Water flies off a spinning scrubbing disc that works along shop shelving. A flexible skirt has to keep it in on the outer side.

Datum: the disc's axis, and the floor with new bristles.

- A steel guard backs it: outside radius 147 mm, from 28 to 90 mm above the floor.
- The guard has M5 threads 42 mm up, at 80, 114, 148, 182 and 216 degrees.
- A thin steel strap presses on its outside, from 26 to 54 mm up.
- Guide rollers touch the shelving 174 mm from the axis, and the skirt must stay inside that.
- As the bristles wear, disc and guard sink by 15 mm.
- It rubs on wet floors with detergent, and is replaced when worn. 1,500 a year.

The skirt must bend on the floor and spring back, so it is natural rubber, 4 mm thick. Wrapped round the guard it needs no curved mould: a flat strip about 395 mm long is cut on a steel-rule die, holes included, which also keeps spares cheap.

It covers 72 to 224 degrees, 8 degrees beyond the end screws. It reaches from 1 to 68 mm above the floor, so 40 mm lies against the guard and 27 mm hangs free. The 1 mm gap spares the edge while the bristles are new. When the disc has sunk by 15 mm, the free part folds outward on the floor.

The holes are 5.5 mm for the M5 screws. At a radius of 151 mm the hanging skirt stays well inside the rollers. Folded outward on worn bristles it comes much closer. The strap's lower edge is then 11 mm above the floor, with 25 mm of rubber below it: about 14 mm bends flat, at a middle radius of 9 mm, and 11 mm lies on the floor. The edge reaches about 149 + 9 + 11 = 169 mm, only 5 mm inside the limit of 174 mm, so the skirt must not be cut any deeper.

The model, in CadQuery:

```python
"""Edge skirt."""

import math
import cadquery as cq

CLEAR = {3: 3.4, 4: 4.5, 5: 5.5, 6: 6.6, 8: 9, 10: 11}  # clearance holes, ISO 273 medium


def polar(radius, angle):
    return radius * math.cos(math.radians(angle)), radius * math.sin(math.radians(angle))


GUARD_R = 150
SKIRT_ARC = (72, 224)
SKIRT_SCREW_ANGLES = (80, 114, 148, 182, 216)
SKIRT_SCREW_Z = 42
BLADE_T = 4


def sector(r0, r1, start, end, z):
    middle = (start + end) / 2
    return (
        cq.Workplane("XY", origin=(0, 0, z))
        .moveTo(*polar(r0, start))
        .threePointArc(polar(r0, middle), polar(r0, end))
        .lineTo(*polar(r1, end))
        .threePointArc(polar(r1, middle), polar(r1, start))
        .close()
    )


radius = GUARD_R - 3
thickness = BLADE_T
arc = SKIRT_ARC
z0 = 1
z1 = 68
hole = CLEAR[5]

band = sector(radius, radius + thickness, *arc, z0).extrude(z1 - z0)

drill = cq.Workplane("YZ", origin=(radius - 2, 0, SKIRT_SCREW_Z)).circle(hole / 2).extrude(thickness + 4)
for angle in SKIRT_SCREW_ANGLES:
    band = band.cut(drill.rotate((0, 0, 0), (0, 0, 1), angle))

result = band
```
